A screw-in relief valve protects an excavator's travel motor from pressure peaks. Its sleeve holds all the other pieces. Depths run from the valve body's face.

- Body: 32 mm mouth, 4 deep, for an O-ring; thread M30 x 1.5 to 20 deep; outlet gallery from 20 to 42; sealing bore 25.00 from 43.5 to 55, with high pressure beyond.
- Poppet: 90 degree cone, guide land 17.96, stem 8.97. Pressure lifts it by the ring between seat and stem.
- Spring: 17.5 outside, starting 12 above the seat line; 854 N at 40 long. A 2 mm shim and a 19.96 shock piston sit on it, and the piston must stop at that length.
- Plug: M27 x 1.5, 12 long, with an O-ring under its head.
- Opening pressure 365 bar, flow 210 l/min.
- An end cap's side lies 27.5 from the axis.
- 6,000 a year.

The setting fixes the seat. 854 N at 36.5 MPa needs a ring of 23.4 mm². Added to the stem's 63.2 mm², that makes a seat of 10.5 diameter. The shock piston's stop is a ledge 54 above the seat: 12 of poppet, 40 of spring and 2 of shim.

One 18 mm bore guides the poppet's land and houses the spring. Seat and bore take wear, so the sleeve is turned from 20MnCr5, and both are hardened and ground.

Four 6 mm outlets open into the gallery, 36.5 deep; the full flow leaves them at about 31 m/s. A 2 mm hole vents the spring's room. The nose has a groove for an O-ring between two backup rings, placed inside the sealing bore.

Outside, a 44 mm collar covers the mouth and stays 5.5 from the cap. Above it is a 36 mm hexagon for the spanner.

CAD program (FreeCAD, mm):

```python
"""Relief sleeve. From the underside of its collar. Its seat and the poppet's guide are hardened and ground."""

import FreeCAD as App
import Part
from FreeCAD import Vector
from math import cos, radians, sin, tan

FIT = 0.02
GROOVE_W = 4
GROOVE_D = 2.35
FINE_GROOVE_W = 2.7
FINE_GROOVE_D = 1.55
LEAD_IN, LEAD_ANGLE = 0.7, 30  # the cone that leads an O-ring into its bore
M27F = dict(d=27, pitch=1.5)
M30F = dict(d=30, pitch=1.5)
RELIEF_COLLAR_R = 22
RELIEF_COLLAR = 12
RELIEF_HEX = 36
RELIEF_TOP = 30
RELIEF_SEAT = -40
RELIEF_SEAT_R = 5.25
RELIEF_BORE_R = 9
RELIEF_NOSE_R = 12.5
RELIEF_NOSE = -54
SHOCK_STROKE = 6
RELIEF_PLUG_L = 12
RELIEF_SHIM = 2  # chosen on the bench for 365 bar; each mm gives 32 bar
RELIEF_SPRING = dict(wire=3.5, outer=17.5, coils=7.5, free=51.5, fitted=46)


def polar(r, angle, z=0):
    return Vector(r * cos(radians(angle)), r * sin(radians(angle)), z)


def section(*corners):
    """Half section to revolve about z. A corner is (r, z)."""
    points = [Vector(r, 0, z) for r, z in corners]
    return Part.Face(Part.makePolygon(points + points[:1]))


def band(r0, r1, z0, z1):
    return section((r0, z0), (r1, z0), (r1, z1), (r0, z1))


def revolve(face):
    return face.revolve(Vector(0, 0, 0), Vector(0, 0, 1), 360)


def cross_holes(r, z, d):
    return [Part.makeCylinder(d / 2, 2 * r, polar(r, a, z), polar(-1, a)) for a in (0, 90)]


TAP_ROOM = 4


def plug_mouth(thread, length, top):
    """Lead-in, O-ring seat and thread for a plug, from the face at top down to the floor of the tapping hole."""
    r, core, end = thread["d"] / 2, (thread["d"] - thread["pitch"]) / 2, top - length
    return [(r + 1 + LEAD_IN, top), (r + 1, top - LEAD_IN / tan(radians(LEAD_ANGLE))), (r + 1, top - GROOVE_W),
            (r, top - GROOVE_W), (r, end - 1), (core, end - 1), (core, end - TAP_ROOM)]


def hexagon(body, across_flats, z):
    """Mills a hexagon on all that stands above z."""
    height = 2 * across_flats
    corners = [polar(across_flats / 2 / cos(radians(30)), 60 * i, z) for i in range(6)]
    prism = Part.Face(Part.makePolygon(corners + corners[:1])).extrude(Vector(0, 0, height))
    return body.cut(Part.makeCylinder(across_flats, height, Vector(0, 0, z)).cut(prism))


RELIEF_SEAL_Z = RELIEF_NOSE + 5.5
RELIEF_THREAD = 17
NOSE_BACKUP_W = 1.3
SHOCK_STOP = RELIEF_TOP - RELIEF_PLUG_L - TAP_ROOM
SHOCK_Z = SHOCK_STOP + SHOCK_STROKE
RELIEF_SPRING_Z = SHOCK_Z - RELIEF_SHIM - RELIEF_SPRING["fitted"]
RELIEF_HOLES = [*cross_holes(RELIEF_NOSE_R, RELIEF_SEAT + 3.5, 6),
                Part.makeCylinder(1, 6, Vector(RELIEF_NOSE_R, 0, RELIEF_SPRING_Z + 5.5), Vector(-1, 0, 0))]  # outlets, and the vent of the spring's room

r, relief = M30F["d"] / 2, M30F["d"] / 2 + 1 - GROOVE_D
nose, groove = RELIEF_NOSE_R - FIT, FINE_GROOVE_W / 2 + NOSE_BACKUP_W
chamfer = 1
sleeve = revolve(section(
    (RELIEF_SEAT_R, RELIEF_NOSE), (nose - chamfer, RELIEF_NOSE), (nose, RELIEF_NOSE + chamfer),
    (nose, -RELIEF_THREAD), (r - chamfer, -RELIEF_THREAD), (r, -RELIEF_THREAD + chamfer),
    (r, -GROOVE_W), (relief, -GROOVE_W), (relief, 0), (RELIEF_COLLAR_R, 0),
    (RELIEF_COLLAR_R, RELIEF_TOP - 2.5), (RELIEF_HEX / 2 - 0.5, RELIEF_TOP), *plug_mouth(M27F, RELIEF_PLUG_L, RELIEF_TOP),
    (RELIEF_BORE_R, SHOCK_STOP), (RELIEF_BORE_R, RELIEF_SEAT), (RELIEF_SEAT_R, RELIEF_SEAT)))
sleeve = sleeve.cut(revolve(band(RELIEF_NOSE_R - FINE_GROOVE_D, r, RELIEF_SEAL_Z - groove, RELIEF_SEAL_Z + groove)))
sleeve = hexagon(sleeve, RELIEF_HEX, RELIEF_COLLAR)
for hole in RELIEF_HOLES:
    sleeve = sleeve.cut(hole)

result = sleeve.removeSplitter()
Part.show(result)
```
